A dispensing robot's bridge stands on two uprights, and the right one needs a true seat in the welded base; 300 are made a year. With y backward from the upright's middle, z up from the floor's top and x from the machine's middle plane, the upright's inner face is at x 320 and its lower edge at z 10; it brings four M8 screws at y ±42, z 25 and 115, a 6 mm pin at y 42, z 70, and a cable way of 62 × 50 mm at y 0, z 62. A cross rib ends at y −72, another meets the inside at x 308, y 27 to 35, floor slots of 30.6 × 15.4 mm lie at y −33 and 32 from x 307.8, a rear panel at y 62.5 takes M4 screws at x 314, z 40 and 92, the deck's underside is at z 136.5, and the drive can push 540 N along x at z 375, half of it on each upright.

The seat sets the upright's lean and height, and welding would distort it. So the plate goes in with stock and is milled in the finished, stress-relieved frame.

- **Blank:** 15 mm mild steel S235, laser-cut, 134.5 mm long, with two tabs for the floor's slots. Its top stays 1 mm under the deck.
- **Seat:** 3 mm is milled off above z 10, leaving 12 mm of plate and a 3 mm ledge. The face sets the lean, the ledge the height.
- **Pin hole:** 5.98 mm, reamed 8 mm deep. It only has to fix the upright fore and aft.
- **Threads:** M8 through the full 12 mm. This upright's half of the push gives at most 270 × (375 − 70) = 82 N m; over 90 mm of screw spacing and two screws that is about 460 N each, and a quarter of the 270 N itself makes it 530 N.
- **Cable way:** a window with 7 mm corners, matching the upright's. The rib on the inside covers its rear 4 mm, which leaves 58 mm of width for the cables.
- **Rear edge:** two M4 threads in the middle of the 12 mm for the panel.

The model, in CadQuery:

```python
"""Right cheek. Here y counts from 288 mm in front of the upright's middle, and z from 20 mm below the floor's top."""

import cadquery as cq


PITCH = {4: 0.7}
DOWEL_TIGHT = 5.98
PILOT = 5.8
PILOT_PAST = 0.5
PIN_IN = 8
SHEET = 1.5
Z_FLOOR = 15
Z_DECK = 158
Y_BRIDGE = 224
Y_REAR = 352
FLOOR_T = 5
RIB_T = 8
CHEEK_T = 12
WELD_STOCK = 3
Z_PAN = Z_FLOOR + FLOOR_T
Z_UNDER_DECK = Z_DECK - SHEET
Y_REAR_RIB = 208
Y_FRAME_END = Y_REAR - SHEET
CHEEK_TABS = [255, 320]
TAB_W = 30
PANEL_SCREWS = [(314, 60), (314, 112)]
INSIDE = 320
Z_UPRIGHT = 30
Y_UPRIGHT = (Y_BRIDGE + Y_REAR) / 2
FOOT_BOLTS = [(Y_UPRIGHT + y, z) for y in (-42, 42) for z in (45, 135)]
FOOT_DOWEL = (Y_UPRIGHT + 42, 90)
LOW_WINDOW = (Y_UPRIGHT, 82), 62, 50  # cable way: middle, width, height


def block(xs, ys, zs):
    size = [b - a for a, b in (xs, ys, zs)]
    return cq.Workplane("XY").box(*size, centered=False).translate((xs[0], ys[0], zs[0]))


def turned(profile):
    """Revolves a profile of (diameter, height) about the y axis."""
    return (
        cq.Workplane("XY")
        .polyline([(d / 2, y) for d, y in profile])
        .close()
        .revolve(360, (0, 0, 0), (0, 1, 0))
    )


def tapped(size, depth):
    """A blind thread, with the tap drill three pitches deeper."""
    core, floor = size - PITCH[size], depth + 3 * PITCH[size]
    return turned([(0, 0), (size, 0), (size, -depth), (core, -depth), (core, -floor), (0, -floor - 0.3 * core)])


def reamed(size, depth):
    """A blind dowel hole, with its pilot drill a little deeper."""
    floor = depth + PILOT_PAST
    return turned([(0, 0), (size, 0), (size, -depth), (PILOT, -depth), (PILOT, -floor), (0, -floor - 0.3 * PILOT)])


def make_right_cheek():
    """Its milled face sets the upright's place across the machine and its lean, the ledge its height, and one diamond pin its place fore and aft."""
    plate, length = (INSIDE - CHEEK_T, INSIDE + WELD_STOCK), (Y_REAR_RIB + RIB_T, Y_FRAME_END)
    body = block(plate, length, (Z_PAN, Z_UNDER_DECK - 1))
    for y in CHEEK_TABS:
        body = body.union(block(plate, (y - TAB_W / 2, y + TAB_W / 2), (Z_FLOOR + 1, Z_PAN)))
    body = body.cut(block((INSIDE, plate[1]), length, (Z_UPRIGHT, Z_DECK)))

    side = cq.Workplane("YZ", origin=(plate[0], 0, 0))
    middle, width, height = LOW_WINDOW
    window = side.center(*middle).rect(width, height).extrude(plate[1] - plate[0]).edges("|X").fillet(7)
    bolts = side.pushPoints(FOOT_BOLTS).circle(8 / 2).extrude(plate[1] - plate[0])
    body = body.cut(window).cut(bolts)

    dowel = reamed(DOWEL_TIGHT, PIN_IN).rotate((0, 0, 0), (0, 0, 1), -90)
    body = body.cut(dowel.translate((INSIDE, *FOOT_DOWEL)))
    for x, z in PANEL_SCREWS:
        body = body.cut(tapped(4, 8).translate((x, Y_FRAME_END, z)))
    return body


result = make_right_cheek()
```
